Every motor controller on a drone carries a label with its type and rating, so that a mechanic can order the right spare. 30,000 a year.

- It goes on the flat top of the controller's PVC shrink sleeve. The sleeve is 24.5 mm wide, with long edges rounded to 1.6 mm.
- Two cable ties cross the sleeve and leave 35 mm between them.
- The controller is pushed through a deck opening with the label on, so the label's corners must not catch.
- The top of the sleeve is the controller's cooling face and gets hot in flight.
- Outdoor use in dry weather.

Self-adhesive PET film suits a warm sleeve and takes print. It is cut on a steel-rule die, which costs little and leaves any outline free.

The label is 33 mm long and leaves 2 mm in all between the ties. Its width of 21.5 mm covers the sleeve's flat and stops within 0.1 mm of where the edges start to round, so it isn't forced round a bend that would lift it. Corners of 1.5 mm radius keep it from catching on the way through the deck. At 0.25 mm it adds little to the path that heat takes out of the controller.

CAD program (build123d, mm):

```python
"""Label plate."""

from build123d import *

LABEL = (33, 21.5, 0.25)
SHEET_CORNER = 1.5


def make_slab(length, width, height, corner):
    with BuildPart() as part:
        with BuildSketch():
            RectangleRounded(length, width, corner)
        extrude(amount=height)
    return part.part


result = make_slab(*LABEL, SHEET_CORNER)
```
